A nut turns the rotation of a greased stainless lead screw, 4 mm with 0.9 mm lead, into the travel of a hollow push rod. Measured from the nut's rear face, the rod's end face sits at 8 mm; the rod is 9 mm across and has an M7 x 0.75 internal thread, 7.5 mm deep. At the inner stop the screw's 4.95 mm hub enters the nut by 0.8 mm, and the screw's thread starts at 2.4 mm. A plastic slider will be moulded round the first 7.4 mm, inside a way 10 x 9 mm, and must neither turn nor slide on the nut. At full stroke the screw's tip lies 10 mm from the rear face. The load is 60 N either way at 10% duty, and 350 N with 0.11 N m when jammed. Yearly need: 30,000.

Brass C360 runs well on greased stainless steel and turns quickly. The lead thread, the collar and the M7 spigot are cut in one chucking, so that rod and screw share an axis.

The rear is bored 5.5 mm wide and 2.5 mm deep to swallow the screw's hub. The thread runs from there to the front end at 14 mm. At full stroke about 6.5 mm of it still holds the screw, some seven turns, so 60 N presses on the flanks with only about 1.5 MPa.

The barrel is 7.2 mm across and knurled against turning. A neck of 6.2 mm, 1.2 mm long, locks the slider lengthwise. The 8.8 mm collar gives the mould a face to shut on and the rod a shoulder to tighten against.

The spigot is 6 mm long with a 5.9 mm relief. Between relief and lead thread 14.8 mm² remain, so 350 N gives 24 MPa.

The part in FreeCAD (millimetres):

```python
"""Drive nut."""

import math

import FreeCAD as App
import Part
from FreeCAD import Vector

TUBE_IN = 6.8
TUBE_END_PLAY = 0.3
TUBE_SEAT_L = TUBE_IN + TUBE_END_PLAY
CAP_AHEAD = 5.5
CAP_WALL = 1.1
JAW_L = 2.3
TUBE_AHEAD = CAP_AHEAD - CAP_WALL
ROD_THREAD = 7
SPIGOT_L, RELIEF_L, RELIEF_D, SPIGOT_CHAMFER = 6, 1.2, 5.9, 0.5  # the threaded spigot that screws into the rod
COAST, STOP_SPARE = 0.5, 0.4  # the unloaded rod's run past a switch, and what is then left to the hard stop
OVERRUN = COAST + STOP_SPARE
SLIDER_FRONT, SLIDER_REAR = OVERRUN + JAW_L - TUBE_AHEAD, TUBE_SEAT_L - OVERRUN
NUT_BARREL, NUT_COLLAR, NUT_COLLAR_L = 7.2, 8.8, 0.6  # the knurled barrel fills the slider from end to end
NUT_NECK, NUT_NECK_FROM, NUT_NECK_L = 6.2, 3.6, 1.2
NUT_BORE, NUT_BORE_L = 5.5, 2.5  # room for the screw's hub
SLIDER_L = SLIDER_REAR - SLIDER_FRONT
NUT_L = SLIDER_L + NUT_COLLAR_L + SPIGOT_L
LEAD_D = 4


def half_section(*points):
    """The section of a round piece from (radius, z) points, to be revolved about Z."""
    corners = [Vector(radius, 0, z) for radius, z in points]
    return Part.Face(Part.makePolygon(corners + corners[:1]))


def spigot_outline(shoulder, way):
    """(radius, z) of an M7 spigot with its relief, from a shoulder outward."""
    r = ROD_THREAD / 2
    steps = ((RELIEF_D / 2, 0), (RELIEF_D / 2, RELIEF_L), (r, RELIEF_L), (r, SPIGOT_L - SPIGOT_CHAMFER), (r - SPIGOT_CHAMFER, SPIGOT_L))
    return [(radius, shoulder + way * z) for radius, z in steps]


def drill_point(d, angle=118):
    return d / 2 / math.tan(math.radians(angle / 2))


def nut_barrel():
    """(radius, z) of the part of the nut that the slider is moulded round."""
    r, neck, neck_to = NUT_BARREL / 2, NUT_NECK / 2, NUT_NECK_FROM + NUT_NECK_L
    return [(r, 0), (r, NUT_NECK_FROM), (neck, NUT_NECK_FROM), (neck, neck_to), (r, neck_to), (r, SLIDER_L)]


r, bore, collar, shoulder = LEAD_D / 2, NUT_BORE / 2, NUT_COLLAR / 2, SLIDER_L + NUT_COLLAR_L
section = half_section((r, NUT_BORE_L + drill_point(NUT_BORE - LEAD_D)), (bore, NUT_BORE_L), (bore, 0), *nut_barrel(),
                       (collar, SLIDER_L), (collar, shoulder), *spigot_outline(shoulder, 1), (r, NUT_L))
nut = section.revolve(Vector(0, 0, 0), Vector(0, 0, 1), 360)

result = nut
Part.show(result)
```
